This is the humanoid's upright back frame; 100 yearly, indoors. Coordinates are (x from centre, z from floor) in mm; its front face is y 72.

- Deck below, z 1076: M4 at x ±24, ±72.
- Neck shelf above, z 1448: M4 at x 0, ±36.
- Side ribs: M4 at (±105, 1120/1240/1345).
- Shoulder motors, front: M5 at (±95/±118, 1375/1465), 6 mm dowels at (±106.5, 1375/1465); 113 N m about x each.
- Lifting blocks, back: M5 at (±100.5/±112.5, 1440); 430 N each.
- Battery plug, 16 × 50, at (86, 1146): M3 30 above and below.
- Cable holes: 11 mm at (0, 1087), 18 mm at (±68, 1370).
- Back covers: M3 at (±92, 1100/1225/1305), (±72, 1425).
- Electronics, back, M3 5 mm inside each corner, centre then width × height: (0, 1385) 110×100; (−38, 1280) 88×74; (48, 1280) 68×74; (−44, 1206) 76×46; (44, 1206) 68×46; (±102, 1404) 42×48; (0, 1138) 150×76.

Almost everything bolts to one of two parallel faces, so this is a flat plate. I mill it from 10 mm 7075 in one set-up. Only the M4 holes in its top and bottom edges need a second operation, in a jig. Ten millimetres leaves 3 mm of metal on each side of those threads.

The shoulder motor's 113 N m acts over 90 mm between its screw rows. That is 1.26 kN a row, or 630 N for each M5, with the full plate thickness to thread into.

The plate is 224 mm wide up to the ribs' top and widens to 250 mm at the shoulders, because the outer M5s stand at x ±118.

Six windows and eight pockets with 3 mm floors take out weight between the screw rows. The strips that join shoulders, ribs and deck stay full thickness. The battery plug's opening has 0.5 mm of play all round, and the dowel holes are reamed for a press fit.

The model, in CadQuery:

```python
"""Spine plate."""

import cadquery as cq

SHOULDER_Y = 30
SHOULDER_Z = 1420
NECK_BASE_Z = 1456
SIDES = {"left": 1, "right": -1}
PITCH = {3: 0.5, 4: 0.7, 5: 0.8}
CLEARANCE = {3: 3.4, 4: 4.5, 5: 5.5}
PRESS = 0.02
LUGS = dict(x=45, depths=(40, 63), screw=5)
FOOT_Y = 42
LUG_MARGIN = 7
DOWEL = 6
CABLE_WAY = 11
BASE_Z = 1066
BASE_T = 10
SPINE_T = 10
RIB_X = 101
RIB_T = 8
SPINE_HALF = 112
SPINE_Y, DECK_Z = SHOULDER_Y + FOOT_Y, BASE_Z + BASE_T
SPINE_BACK = SPINE_Y + SPINE_T
PITCH_FACE_X = 158
SHELF_T = 8
BATTERY_PLUG = dict(x=86, z=1146, width=16, height=50, screws=60, play=0.5)
TRUNK_WAY, WIDE_WAY, LIMB_WAYS = (0, 1087), 18, [(s * 68, 1370) for s in (1, -1)]  # the plugs of the arms' and the neck's cables pass the wide ways
LIFT = dict(x=106.5, screw_z=1440)
LOWER_BACK_SCREWS = [(s * 92, z) for s in (1, -1) for z in (1100, 1225)]
UPPER_BACK_SCREWS = [(s * x, z) for s in (1, -1) for x, z in ((92, 1305), (72, 1425))]
BOXES = {
    "Perception computer": dict(x=0, z=1385, width=110, height=100),
    "Motion computer": dict(x=-38, z=1280, width=88, height=74),
    "EtherCAT switch": dict(x=48, z=1280, width=68, height=74),
    "Converter": dict(x=-44, z=1206, width=76, height=46),
    "Contactor": dict(x=44, z=1206, width=68, height=46),
    "Safety relay": dict(x=102, z=1404, width=42, height=48),
    "Brake chopper": dict(x=-102, z=1404, width=42, height=48),
}
POWER_BOARD = dict(x=0, z=1138, width=150, height=76)
BOX_MARGIN = 5
SPINE_WINDOWS = [(-60, 60, 1104, 1168), (-70, -18, 1190, 1222), (22, 66, 1190, 1222), (-70, -6, 1254, 1306), (26, 70, 1254, 1306), (-42, 42, 1346, 1424)]
SPINE_FLOOR = 3
SPINE_POCKETS = [(82, 99, 1233, 1297), (-99, -82, 1233, 1297), (-99, -77, 1108, 1181), (-99, -82, 1186, 1217),
                 (-6, 10, 1176, 1225), (-72, 72, 1230, 1243), (-98, 98, 1318, 1334), (82, 99, 1186, 1217)]


def both_sides(half):
    """A symmetric outline from its half on the side of +u."""
    return [*half, *[(-p[0], *p[1:]) for p in reversed(half) if p[0]]]


def oblong(x0, x1, z0, z1, radius, depth):
    """A cutter with round corners that reaches that deep from the plate's back."""
    return (
        cq.Workplane("XZ", origin=((x0 + x1) / 2, SPINE_BACK, (z0 + z1) / 2))
        .rect(x1 - x0, z1 - z0)
        .extrude(depth)
        .edges("|Y")
        .fillet(radius)
    )


def press_hole(pin):
    """Reamed under size for an m6 dowel pin."""
    return round(pin - max(0.0025 * pin, PRESS), 2)


def box_screws(x, z, width, height):
    return [(x + s * (width / 2 - BOX_MARGIN), z + t * (height / 2 - BOX_MARGIN)) for s in (1, -1) for t in (1, -1)]


LUG_SCREWS = [(s * (PITCH_FACE_X - d), SHOULDER_Z + t * LUGS["x"]) for s in SIDES.values() for t in (1, -1) for d in LUGS["depths"]]
LUG_DOWELS = [(s * (PITCH_FACE_X - sum(LUGS["depths"]) / 2), SHOULDER_Z + t * LUGS["x"]) for s in SIDES.values() for t in (1, -1)]
LIFT_SCREWS = [(s * LIFT["x"] + x, LIFT["screw_z"]) for s in SIDES.values() for x in (-6, 6)]
BASE_SCREWS = [(x, 0) for x in (-72, -24, 24, 72)]
RIB_SCREWS = [(s * (RIB_X + RIB_T / 2), z) for s in (1, -1) for z in (1120, 1240, 1345)]
SHELF_SCREWS = [(x, 0) for x in (-36, 0, 36)]
BATTERY_PLUG_SCREWS = [(BATTERY_PLUG["x"], BATTERY_PLUG["z"] + s * BATTERY_PLUG["screws"] / 2) for s in (1, -1)]
BOX_SCREWS = [p for box in (*BOXES.values(), POWER_BOARD) for p in box_screws(**box)]

top, shelf = SHOULDER_Z + LUGS["x"] + LUG_MARGIN, NECK_BASE_Z - SHELF_T
half = [(SPINE_HALF, DECK_Z), (SPINE_HALF, 1352, 8), (125, 1366, 6), (125, top, 7), (86, top, 5), (64, shelf, 8)]

# the plate, drawn on its front face
spine = (
    cq.Workplane("XZ", origin=(0, SPINE_Y, 0))
    .polyline([p[:2] for p in both_sides(half)])
    .close()
    .extrude(-SPINE_T)
)
for x, z, radius in both_sides(half[1:]):
    corner = cq.selectors.NearestToPointSelector((x, SPINE_Y + SPINE_T / 2, z))
    spine = spine.edges("|Y").edges(corner).fillet(radius)

# windows, pockets and the battery plug's opening
for window in SPINE_WINDOWS:
    spine = spine.cut(oblong(*window, 6.5, SPINE_T))
for pocket in SPINE_POCKETS:
    spine = spine.cut(oblong(*pocket, 5.5, SPINE_T - SPINE_FLOOR))
plug_x = BATTERY_PLUG["width"] / 2 + BATTERY_PLUG["play"]
plug_z = BATTERY_PLUG["height"] / 2 + BATTERY_PLUG["play"]
spine = spine.cut(
    oblong(
        BATTERY_PLUG["x"] - plug_x,
        BATTERY_PLUG["x"] + plug_x,
        BATTERY_PLUG["z"] - plug_z,
        BATTERY_PLUG["z"] + plug_z,
        5 + BATTERY_PLUG["play"],
        SPINE_T,
    )
)

# holes through the plate
spine = (
    spine
    .pushPoints(LUG_SCREWS).hole(LUGS["screw"])
    .pushPoints(LUG_DOWELS).hole(press_hole(DOWEL))
    .pushPoints(LIFT_SCREWS).hole(5)
    .pushPoints(RIB_SCREWS).hole(CLEARANCE[4])
    .pushPoints([TRUNK_WAY]).hole(CABLE_WAY)
    .pushPoints(LIMB_WAYS).hole(WIDE_WAY)
    .pushPoints(LOWER_BACK_SCREWS + UPPER_BACK_SCREWS + BATTERY_PLUG_SCREWS + BOX_SCREWS).hole(3)
)

# tapped holes in the lower and upper edges, with the core drilled deeper than the thread
middle_y = SPINE_Y + SPINE_T / 2
deck_face = cq.Workplane(cq.Plane(origin=(0, middle_y, DECK_Z), xDir=(1, 0, 0), normal=(0, 0, -1)))
shelf_face = cq.Workplane("XY", origin=(0, middle_y, shelf))
for face, points in ((deck_face, BASE_SCREWS), (shelf_face, SHELF_SCREWS)):
    spine = (
        spine.copyWorkplane(face)
        .pushPoints(points)
        .cboreHole(round(4 - PITCH[4], 2), 4, 11, 11 + 2 * PITCH[4])
    )

result = spine
```
